A racing quadcopter needs a guard on the right of its camera, seen from the front, that also holds it at the chosen tilt. The datum is the foot of a 30 mm standoff, 6 mm across its knurled ends and 5 mm at the waist. The guard must grip it without rattling and slide off by hand once the deck above is removed. That deck is 2.5 mm thick and rests on the standoff. Its front edge is 9.3 mm ahead, and a groove in its underside, 2.7 mm wide and 1.65 mm deep, runs back from there to 4.35 mm ahead, centred 1.7 mm inboard. The camera's side lies 4.2 mm inboard. Its M2 pivot screw is 5 mm ahead and 18.5 mm up; a second M2 screw, 6 mm below, swings forward from 15 to 50 degrees. A 127 mm propeller turns about an axis 58.8 mm outboard and 50.5 mm ahead. Crashes push the nose back with 50 N. 500 a year.

Crash loads go straight into the standoff if the guard is a sleeve round it, so that is the starting point. It is powder printed in PA12, upright, so that the layers ring the standoff.

The bore is drilled to 5.9 mm and grips the 6 mm knurls. A 0.5 mm slit along the sleeve lets the nylon spring. The sleeve ends at 29.8 mm, so the deck seats on the standoff and not on the print. A key 2.4 mm wide and 1.5 mm high enters the deck's groove and stops the guard from turning. Ahead of the deck, a lip rises flush with its upper face and shields the edge.

Forward of the sleeve, the guard thins to a blade of about 2.9 mm. It reaches 21.5 mm ahead, where the propeller passes 2.3 mm away.

The pivot hole and the curved slot are 2.4 mm wide, and the screw heads sit in recesses over a 2 mm floor. The inner face leaves the camera 0.25 mm of play.

CAD program (FreeCAD, mm):

```python
"""Right cheek. Round its standoff's axis; the camera lies toward -x."""

import FreeCAD as App
import Part
from FreeCAD import Vector
from math import cos, hypot, radians, sin, tan

STANDOFF_L = 30
TOP_T = 2.5
POST_X, POST_Y = 14.2, 31.7
M2_PRINTED_CLEAR = 2.4
LEAD_IN = 0.3  # on the bore, the key and the lip
NOSE_Y = -41
POST_D = 6
CAMERA_W, CAMERA_PLAY = 20, 0.25  # standard 20 mm camera between the cheeks; its screws take up the play
CHEEK_R, CHEEK_BORE = 4.2, POST_D - 0.1  # drilled after printing; the slit sleeve grips the knurls
CHEEK_END_PLAY = 0.2  # nylon doesn't squash as TPU does, and the top plate must seat on the standoffs
CHEEK_STEP_Z = STANDOFF_L - CHEEK_END_PLAY
CHEEK_REACH = 21.5  # to the nose
CHEEK_TAPER, CHEEK_KNEE, CHEEK_KNEE_R = 20, 9.5, 20  # angle and length of the outer flank, and its blend into the blade
CHEEK_TIP_T, CHEEK_FLARE = 2.8, 1  # the blade thins and opens toward the nose
CHEEK_FOOT, CHEEK_CHIN_Z, CHEEK_NOSE_R = 7.8, 14.5, 9
CHEEK_BROW_AHEAD, CHEEK_BROW_Z, CHEEK_BROW_R = 14.5, 26.5, 11
CHEEK_CHAMFER, CHEEK_LIP_PLAY = 0.5, 0.3
SEAM_Y, SEAM_W = 1.5, 0.5  # the seam runs through to the bore, so that the nylon sleeve springs where TPU stretches
KEY_X, KEY_AHEAD, KEY_W, KEY_H = -1.7, 4.5, 2.4, 1.5  # a key in a groove under the top plate's nose keeps the cheek from turning
PIVOT_AHEAD, PIVOT_Z = 5, 18.5
TILT_R, TILT_RANGE = 6, (15, 50)  # the camera's second M2 screw runs in this arc
RECESS_D, RECESS_FLOOR, RECESS_EDGE = 5.2, 2, 0.2
OVERRUN = 1  # of a sketch past what it trims

YZ = App.Rotation(Vector(1, 1, 1), 120)  # x to y, y to z, z to x


def polar(radius, angle):
    return Vector(radius * cos(radians(angle)), radius * sin(radians(angle)), 0)


def line(a, b):
    return Part.LineSegment(a, b).toShape()


def arc(a, b, c):
    return Part.Arc(a, b, c).toShape()


def outline(corners):
    """Edges along corners (x, y, radius)."""
    points = [Vector(x, y, 0) for x, y, _ in corners]
    edges, start = [], points[0]
    for i in range(1, len(points) - 1):
        corner, radius = points[i], corners[i][2]
        if radius:
            back = (points[i - 1] - corner).normalize()
            ahead = (points[i + 1] - corner).normalize()
            half = back.getAngle(ahead) / 2
            enter = corner + back * (radius / tan(half))
            leave = corner + ahead * (radius / tan(half))
            middle = corner + (back + ahead).normalize() * (radius / sin(half) - radius)
            edges += [line(start, enter), arc(enter, middle, leave)]
            start = leave
        else:
            edges.append(line(start, corner))
            start = corner
    edges.append(line(start, points[-1]))
    return edges


def prism(edges, height):
    return Part.Face(Part.Wire(edges)).extrude(Vector(0, 0, height))


def tilt_slot(width, height):
    """A slot along the tilt arc, round the pivot."""
    start, end = 270 - TILT_RANGE[1], 270 - TILT_RANGE[0]
    mid = (start + end) / 2
    inner, outer = TILT_R - width / 2, TILT_R + width / 2
    return prism([
        arc(polar(outer, start), polar(outer, mid), polar(outer, end)),
        arc(polar(outer, end), polar(TILT_R, end) + polar(width / 2, end + 90), polar(inner, end)),
        arc(polar(inner, end), polar(inner, mid), polar(inner, start)),
        arc(polar(inner, start), polar(TILT_R, start) + polar(width / 2, start - 90), polar(outer, start)),
    ], height)


def middle_normal(face):
    u0, u1, v0, v1 = face.ParameterRange
    return face.normalAt((u0 + u1) / 2, (v0 + v1) / 2)


def runs_across(edge):
    """Whether edge runs mainly along x."""
    box = edge.BoundBox
    return box.XLength > box.YLength + box.ZLength


face, nose, lip = CAMERA_W / 2 + CAMERA_PLAY - POST_X, -CHEEK_REACH, NOSE_Y + POST_Y - CHEEK_LIP_PLAY
high = STANDOFF_L + TOP_T

# Side view: a step for the top plate, a round brow and a raked chin
side = prism(outline([(CHEEK_R + OVERRUN, 0, 0), (CHEEK_R + OVERRUN, CHEEK_STEP_Z, 0), (lip, CHEEK_STEP_Z, 0), (lip, high, 0),
                      (-CHEEK_BROW_AHEAD, high, CHEEK_BROW_R), (nose, CHEEK_BROW_Z, CHEEK_NOSE_R),
                      (nose, CHEEK_CHIN_Z, CHEEK_NOSE_R), (-CHEEK_FOOT, 0, 0), (CHEEK_R + OVERRUN, 0, 0)]), 4 * CHEEK_R)
side.Placement = App.Placement(Vector(-2 * CHEEK_R, 0, 0), YZ)

# Plan: a sleeve that tapers to a blade
tip = face + CHEEK_FLARE
flank = polar(CHEEK_R, -CHEEK_TAPER)
knee = flank + polar(CHEEK_KNEE, -90 - CHEEK_TAPER)
plan = outline([(0, CHEEK_R, 0), (face, CHEEK_R, CHEEK_CHAMFER), (face, lip, 0), (tip, nose - OVERRUN, 0),
                (tip + CHEEK_TIP_T, nose - OVERRUN, 0), (knee.x, knee.y, CHEEK_KNEE_R), (flank.x, flank.y, 0)])
plan.append(arc(flank, polar(CHEEK_R, (90 - CHEEK_TAPER) / 2), Vector(0, CHEEK_R, 0)))
cheek = side.common(prism(plan, high))

# Broken edges on both sides of brow, nose and chin
rim = [f for f in cheek.Faces if abs(middle_normal(f).x) < 1e-6 and f.CenterOfMass.y < lip - 0.01]
cheek = cheek.makeChamfer(CHEEK_CHAMFER, [e for f in rim for e in f.Edges if not runs_across(e)])

# Key on the step
left, right, shoulder = KEY_X - KEY_W / 2, KEY_X + KEY_W / 2, -KEY_AHEAD - KEY_W / 2
key = prism([
    line(Vector(left, lip, CHEEK_STEP_Z), Vector(right, lip, CHEEK_STEP_Z)),
    line(Vector(right, lip, CHEEK_STEP_Z), Vector(right, shoulder, CHEEK_STEP_Z)),
    arc(Vector(right, shoulder, CHEEK_STEP_Z), Vector(KEY_X, -KEY_AHEAD, CHEEK_STEP_Z), Vector(left, shoulder, CHEEK_STEP_Z)),
    line(Vector(left, shoulder, CHEEK_STEP_Z), Vector(left, lip, CHEEK_STEP_Z)),
], KEY_H)
crown = [e for e in key.Edges if e.BoundBox.ZMin > CHEEK_STEP_Z + KEY_H - 0.01]
key = key.makeChamfer(LEAD_IN, [e for e in crown if e.CenterOfMass.y > lip + LEAD_IN])
cheek = cheek.fuse(key)

# Bore, slit along the seam
bore = Part.makeCylinder(CHEEK_BORE / 2, high)
bore = bore.fuse(Part.makeCone(CHEEK_BORE / 2 + LEAD_IN, CHEEK_BORE / 2, LEAD_IN))
bore = bore.rotated(Vector(0, 0, 0), Vector(0, 0, 1), 150)  # the start of its round faces falls in the slit
cheek = cheek.cut(bore)
cheek = cheek.cut(Part.makeBox(CHEEK_R, SEAM_W, CHEEK_STEP_Z, Vector(face - CHEEK_R / 2, SEAM_Y - SEAM_W / 2, 0)))

# Camera pivot and tilt slot, with recesses for the heads
for width, start in ((M2_PRINTED_CLEAR, face - OVERRUN), (RECESS_D, face + RECESS_FLOOR)):
    for tool in (Part.makeCylinder(width / 2, 3 * CHEEK_R), tilt_slot(width, 3 * CHEEK_R)):
        tool.Placement = App.Placement(Vector(start, -PIVOT_AHEAD, PIVOT_Z), YZ)
        cheek = cheek.cut(tool)

# Broken edges round the recesses, and a lead-in on the lip for the top plate
reach = TILT_R + RECESS_D / 2 + 0.1
mouths = [e for e in cheek.Edges if e.BoundBox.XMin > 0 and not runs_across(e)
          and all(hypot(v.Y + PIVOT_AHEAD, v.Z - PIVOT_Z) < reach for v in e.Vertexes)]
cheek = cheek.makeChamfer(RECESS_EDGE, mouths)
cheek = cheek.makeChamfer(LEAD_IN, [e for e in cheek.Edges if runs_across(e)
                                    and abs(e.CenterOfMass.y - lip) < 0.01 and abs(e.CenterOfMass.z - high) < 0.01])

result = cheek
Part.show(result)
```
